This piece joins the lifting gear of a 1,060 kg underwater vehicle to its frame. It is welded on top of an upright aluminium box post, 80 mm athwart by 60 mm fore and aft. The lifting clevis stands above the deck, and its two M16 screws come down through the deck into your piece.

Datum: the post's centre line.
- The screws lie 44 and 92 mm outboard and enter 24 mm deep.
- The deck bears on it, through a packing, from 20 to 116 mm outboard. The packing is 5 mm thick as drawn, and is cut from 1 to 10 mm to suit the casting; the screws stay the same length.
- At twice the vehicle's weight, with the bridle pulling inward, the outboard screw pulls up with 15 kN and the inboard one with 5 kN.

The deck is a casting, so the true hole positions are known only once it is on. Flooded with sea water; eight a year.

Both screws pull outboard of the post, so this is a short bracket loaded in bending. A sawn length of 6061 flat bar does it, and welds to the aluminium post.

- **Plan:** 160 × 80 mm. It runs from 45 mm inboard to 115 mm outboard of the post's centre. That leaves 5 mm for the weld inboard and 10 mm on each flank.
- **Thickness:** 40 mm, for the depth of the inner hole. At the post's outer face the moment is 15 × 52 + 5 × 4 = 800 N m. The inner screw's hole leaves 66 mm of width there, so the stress is 800,000 / (66 × 40²/6) = 45 MPa. At 20 mm it would be 182 MPa, too much beside a weld.
- **Threads:** two M16, the outer right through and the inner blind, so the full 24 mm of screw is held. They are drilled through the deck's own holes after welding, so neither weld pull nor casting error matters.
- **Inner hole:** it reaches in to 36 mm outboard, 4 mm inside the post's outer face. Drilled right through, it would cut the post's wall and the weld that carries the lift, so it is blind. It has thread for the 28 mm that the screw enters under a 1 mm packing, or the screw would jam before it clamps the clevis: 28 mm of screw, 4 mm for a bottoming tap and 4 mm of drill point make 36 mm, which leaves 4 mm over the weld. A 30 mm bar would be 6 mm too thin for it. The drill's stop is set from the bar's top face.
- **Post:** the bar's top stays at its height under the deck, so the post's designer is asked to make the post 10 mm shorter, 276 mm instead of 286.

The part in CadQuery (millimetres):

```python
"""Lift pad. Its origin is on the underside, 35 mm outboard of the post's centre line; x runs outboard."""

import cadquery as cq

LIFT_X = 95
LIFT_Y = 568
LIFT_PITCH = 48
LIFT_SCREWS = [(LIFT_X, side * LIFT_Y + k * LIFT_PITCH / 2) for side in (-1, 1) for k in (-1, 1)]
BEAM_W = 80
RAIL_Y = 500
LIFT_PAD = 160
LIFT_PAD_T = 40
THREAD_DEPTH, TAP_DRILL, DRILL_DEPTH, DRILL_POINT = 28, 14, 32, 4.2  # the inner hole is blind: the post's wall and weld lie under it
LIFT_PAD_Y = RAIL_Y - BEAM_W / 2 - 5 + LIFT_PAD / 2
length = LIFT_PAD
width = BEAM_W
spots = [(y - LIFT_PAD_Y, 0) for _, y in LIFT_SCREWS[2:]]
d = 16
thick = LIFT_PAD_T

inner, outer = spots

blind_hole = (
    cq.Workplane("XZ", origin=(*inner, thick))
    .polyline([
        (0, 0),
        (d / 2, 0),
        (d / 2, -THREAD_DEPTH),
        (TAP_DRILL / 2, -THREAD_DEPTH),
        (TAP_DRILL / 2, -DRILL_DEPTH),
        (0, -DRILL_DEPTH - DRILL_POINT),
    ])
    .close()
    .revolve(360, (0, 0), (0, 1))
)

bar = (
    cq.Workplane("XY")
    .box(length, width, thick, centered=(True, True, False))
    .faces(">Z")
    .workplane(origin=(0, 0, thick))
    .pushPoints([outer])
    .hole(d)
    .cut(blind_hole)
)

result = bar
```
